Gas and oil vapour leave a diffusion pump through a side tube, driven by a jet, and reach an upright riser. Distances are from the pump's axis, heights from its base.
- Pump body: upright stainless tube, Ø406, with a Ø72 opening centred 200 mm up.
- Riser: upright stainless tube, Ø110, its axis 440 mm out. Its Ø72 opening is centred 208.3 mm up.
- Oil that condenses inside must run back to the pump body.
- A water coil of 10 mm tube goes round the outside. Over it lies a cone with a level axis, 200 mm up, and an inside of Ø150 at the body and Ø108 at the riser.
- Loads: one atmosphere from outside, with a margin of three. A bellows pulls the riser up with 0.79 kN; the cone shares this.
- Leak-tight, 200 a year.

A straight tube between the two openings gives the jet a clear path, so I saw it from seamless stainless 304 tube, Ø76 × 2 mm. Its 72 mm bore matches both openings and leaves no step to hold oil. Seamless tube also adds no long weld to the vacuum wall.

The axis rises 2.5° toward the riser, about 8 mm between the two walls, so oil drains back to the body.

Both ends are milled as saddles, of 203 mm radius at the body and 55 mm at the riser. They sit on the outside of those tubes, and the riser's end can be welded before coil and cone go on.

Air pressure stresses the wall by 0.1 × 76 / (2 × 2) = 1.9 N/mm². The bellows acts 237 mm from the body: 790 × 237 = 187,000 N·mm. Even without the cone's help, that is 187,000 / 8,380 = 22 N/mm² in the tube.

The model, in FreeCAD:

```python
"""Diffuser. The origin lies 200 mm out from the pump's axis and 200 mm above its base; x points to the riser, z up."""

import FreeCAD as App
import Part
from FreeCAD import Vector

BORE = 400
WALL = 3
BODY_D = BORE + 2 * WALL  # a wall that bears vacuum and welds
RISER_X = 440
RISER_D = 110
CONE_Z = 200
DIFFUSER_D, DIFFUSER_BORE, DIFFUSER_L = 76, 72, 208
DIFFUSER_X, DIFFUSER_FROM, FALL = BORE / 2, -6, 2.5  # it falls toward the pump body, and ends on the cone's axis


def ring(bore, d, length):
    return Part.makeCylinder(d / 2, length).cut(Part.makeCylinder(bore / 2, length))


blank = ring(DIFFUSER_BORE, DIFFUSER_D, DIFFUSER_L)
blank.translate(Vector(0, 0, DIFFUSER_FROM))
blank.rotate(Vector(0, 0, 0), Vector(0, 1, 0), 90 - FALL)
x = DIFFUSER_X

part = blank
for centre, d in ((0, BODY_D), (RISER_X, RISER_D)):
    part = part.cut(Part.makeCylinder(d / 2, CONE_Z, Vector(centre - x, 0, -CONE_Z / 2)))

result = part
Part.show(result)
```
